A rover's mast stands on a column between two hinged frame links, and one rocking part on that column, one a year, must make the links move by equal and opposite angles. It turns on a bush of 50 × 55 × 40 mm, between the column's 72 mm foot, whose top is the datum, and a circlip just above 40. A rod from each link ends in a ball joint, centred 68 mm to either side of the column's axis and 30 above the datum, with a 30 mm long sleeve for an M10 screw. Each rod pushes or pulls with up to 1.5 kN, in mid travel level and square to the line between the joints, at the ends of travel sloping by up to 26 degrees. A sensor's 12 mm wide spring tether reaches down to a radius of 36, with its M4 hole 32 above the datum, a quarter turn from the joints. Dust is about.

Two joints 136 mm apart on one bush call for a ring with two arms, milled in one piece from 7075-T6 plate. For a single part that is quicker than joining arms to a hub.

The ring is 40 high, the full length of the bush, and bored 55 for it. The rods pull at 30, within that length, so in mid travel they don't tip the ring. At the ends their slope does, with 1.5 kN × sin 26° × 136 mm = 90 N m, which the long bush takes. Its outside of 72 matches the foot below and gives the tether its seat at a radius of 36, with an M4 thread behind it.

The joint sleeves reach 15 mm below their centres, so the arms are 15 thick and their tops lie at 15. The M10 threads run right through, which needs no nuts near the foot. Each arm is 22 wide. At the ring, 1.5 kN × 32 mm = 48 N m on a 15 × 22 section is 40 MPa in bending. The joint's height above the arm also twists it, which adds about 30 MPa in shear; 7075 bears both easily. Fillets of 10 ease the corners there.

The part in FreeCAD (millimetres):

```python
"""Balance ring: z runs up the column's axis, and the datum, the top of its foot, lies at z = 98."""

import math
import FreeCAD as App
import Part
from FreeCAD import Vector

LEAD = -0.5  # lead-in chamfer, its size written as a negative number
X, Z = Vector(1, 0, 0), Vector(0, 0, 1)


def drilled(place, way, d, depth):
    return Part.makeCylinder(d / 2, depth + 1, place - way * depth, way)


def bored(d, mouth, floor):
    """A seat along z, with its lead-in."""
    seat = Part.makeCylinder(d / 2, floor - mouth, Vector(0, 0, mouth))
    lead_in = Part.makeCone(d / 2 - LEAD, d / 2, -LEAD, Vector(0, 0, mouth))
    return [seat, lead_in]


FOOT_Z = (64, 98)
RING_D = 72
RING_TOP = 138
BUSH = (50, 55, 40)
ARM_R = 68
ARM_T = 15
ARM_W = 22
ARM_FILLET = 10
TETHER_SCREW = Vector(RING_D / 2, 0, RING_TOP - 8)


def at(x, y):
    return Vector(x, y, FOOT_Z[1])


# Centre of the fillet between ring and arm, and where it meets the ring
r, w = RING_D / 2, ARM_W / 2
fx = w + ARM_FILLET
fy = math.sqrt((r + ARM_FILLET) ** 2 - fx ** 2)
rx, ry = fx * r / (r + ARM_FILLET), fy * r / (r + ARM_FILLET)
half_angle = math.atan2(fy, fx) / 2
mx = fx - ARM_FILLET * math.cos(half_angle)
my = fy - ARM_FILLET * math.sin(half_angle)

# Half of the outline: one side of the ring and one arm
half = [
    Part.Arc(at(rx, -ry), at(r, 0), at(rx, ry)).toShape(),
    Part.Arc(at(rx, ry), at(mx, my), at(w, fy)).toShape(),
    Part.LineSegment(at(w, fy), at(w, ARM_R)).toShape(),
    Part.Arc(at(w, ARM_R), at(0, ARM_R + w), at(-w, ARM_R)).toShape(),
    Part.LineSegment(at(-w, ARM_R), at(-w, fy)).toShape(),
    Part.Arc(at(-w, fy), at(-mx, my), at(-rx, ry)).toShape(),
]
outline = Part.Wire(half + [e.rotated(Vector(0, 0, 0), Z, 180) for e in half])
arms = Part.Face(outline).extrude(Vector(0, 0, ARM_T))

ring = arms.fuse(Part.makeCylinder(RING_D / 2, RING_TOP - FOOT_Z[1], at(0, 0)))
for tool in bored(BUSH[1], FOOT_Z[1], RING_TOP):
    ring = ring.cut(tool)
ring = ring.cut(drilled(TETHER_SCREW, X, 4, (RING_D - BUSH[1]) / 2 + 1))
for y in (-ARM_R, ARM_R):
    ring = ring.cut(drilled(Vector(0, y, FOOT_Z[1] + ARM_T), Z, 10, ARM_T))

result = ring
Part.show(result)
```
